- Closes the sloping front of a robot's connector box and carries its sockets.
- Datum: the edge where the slope begins; u runs up the slope, v across from the robot's centre line.
- Box: v = −96 to 200. The slope is 136 mm long, at 62° to the horizontal; below its edge the box is vertical for 44 mm.
- M4 threads in the slope: u = 16, 66, 116 at v = −88 and 192. In the vertical face: 36 mm below the edge, v = −80, −14, 52, 118, 184.
- Two plug sockets at (68, 62) and (68, 135): openings 86 × 36 mm, long side up the slope; M4 screws at ±51.5, ±16.
- Welding socket (66, −42): 24 mm, M4 screws at u ± 28. Gas (56, 8): 12.5 mm. Hose (112, 20): 8 mm. Spare (24, 14): 16.5 mm.
- Spare opening in the vertical face: 84 × 16 mm, centred 18 mm below the edge at v = 106; M4 screws at ±52, ±7.
- Each plug and its hanging cable weigh about 1 kg.
- Spatter and dust. 1,500 a year.

One sheet covers both faces of the box, so there is no seam at the edge where dust could enter. The panel is 290 mm wide and runs 130 mm up the slope. A 43 mm lip is folded down by 28°, from the 62° slope to vertical, with a 1.3 mm inside radius.

DC01 folds well and is cheap. The laser cuts every opening in the flat, which keeps the socket patterns true to one another and lets a layout change without a new tool.

The sheet is 2.5 mm thick. An M4 thread cut in it would have only 2.5 / 0.7 = 3.6 turns, too few for sockets that are pulled and pushed. The socket and spare-opening screws therefore get 5.4 mm holes for self-clinching nuts. The screws into the box pass through 4.5 mm holes on the slope and 5 mm holes in the lip, where the fold adds some error.

The part in CadQuery (millimetres):

```python
"""Connector panel."""

import math
import cadquery as cq


def polar(radius, angle, at=(0, 0)):
    return at[0] + radius * math.cos(math.radians(angle)), at[1] + radius * math.sin(math.radians(angle))


def grid(us, vs, at=(0, 0)):
    return [(at[0] + u, at[1] + v) for u in us for v in vs]


BOX_Y = (-96, 200)
BOX_Z = (12, 176)
SLOPE_ANGLE, SLOPE_FOOT = 62, 56
PANEL, PANEL_LENGTH, PANEL_Y = 2.5, 130, (BOX_Y[0] + 3, BOX_Y[1] - 3)
PANEL_SCREWS = grid((16, 66, 116), (BOX_Y[0] + 8, BOX_Y[1] - 8))
LIP_SCREWS = grid((BOX_Z[0] + 8 - SLOPE_FOOT,), (-80, -14, 52, 118, 184))
BEND_RADIUS = 1.3
CLINCH_HOLE = 5.4  # for a self-clinching nut M4
PLUGS = [(68, 62), (68, 135)]  # size 16B housings
WELD_SOCKET, GAS_INLET = (66, -42), (56, 8)
SENSE_HOLE = (112, 20)  # for the hose to the pressure switch
LIP_LENGTH = SLOPE_FOOT - BOX_Z[0] - 1
PANEL_NUTS = [p for at in PLUGS for p in grid((-51.5, 51.5), (-16, 16), at)] + grid((-28, 28), (0,), WELD_SOCKET)
SPARE_HOLE = (24, 14)
SPARE_SCREWS = grid((-25, -11), (54, 158))

angle = 90 - SLOPE_ANGLE
# u runs up the panel's lip to its fold, v along y
LIP = cq.Plane(
    origin=(0, 0, 0),
    xDir=(math.cos(math.radians(angle)), 0, math.sin(math.radians(angle))),
    normal=(-math.sin(math.radians(angle)), 0, math.cos(math.radians(angle))),
)

# Sheet bent along y
tip = polar(LIP_LENGTH, 180 + angle)
outer = (-PANEL * math.tan(math.radians(angle / 2)), PANEL)
middle = sum(PANEL_Y) / 2
blank = (
    cq.Workplane("XZ", origin=(0, PANEL_Y[1], 0))
    .polyline([(PANEL_LENGTH, 0), (PANEL_LENGTH, PANEL), outer, polar(PANEL, 90 + angle, tip), tip, (0, 0)])
    .close()
    .extrude(PANEL_Y[1] - PANEL_Y[0])
    .edges("|Y").edges(cq.selectors.NearestToPointSelector((0, middle, 0)))
    .fillet(BEND_RADIUS)
    .edges("|Y").edges(cq.selectors.NearestToPointSelector((outer[0], middle, outer[1])))
    .fillet(BEND_RADIUS + PANEL)
)

plug_window = cq.Sketch().rect(86, 36).vertices().fillet(3)
spare_window = cq.Sketch().rect(16, 84).vertices().fillet(3)

# Openings of the panel
panel = (
    blank.copyWorkplane(cq.Workplane("XY"))
    .pushPoints(PLUGS).placeSketch(plug_window).cutBlind(PANEL)
    .pushPoints(PANEL_SCREWS).circle(4.5 / 2).cutBlind(PANEL)
    .pushPoints([WELD_SOCKET]).circle(24 / 2).cutBlind(PANEL)
    .pushPoints([GAS_INLET]).circle(12.5 / 2).cutBlind(PANEL)
    .pushPoints(PANEL_NUTS).circle(CLINCH_HOLE / 2).cutBlind(PANEL)
    .pushPoints([SENSE_HOLE]).circle(8 / 2).cutBlind(PANEL)
    .pushPoints([SPARE_HOLE]).circle(16.5 / 2).cutBlind(PANEL)
)

# Openings of the lip
result = (
    panel.copyWorkplane(cq.Workplane(LIP))
    .pushPoints(LIP_SCREWS).circle(5 / 2).cutBlind(PANEL)
    .pushPoints(SPARE_SCREWS).circle(CLINCH_HOLE / 2).cutBlind(PANEL)
    .pushPoints([(-18, 106)]).placeSketch(spare_window).cutBlind(PANEL)
)
```
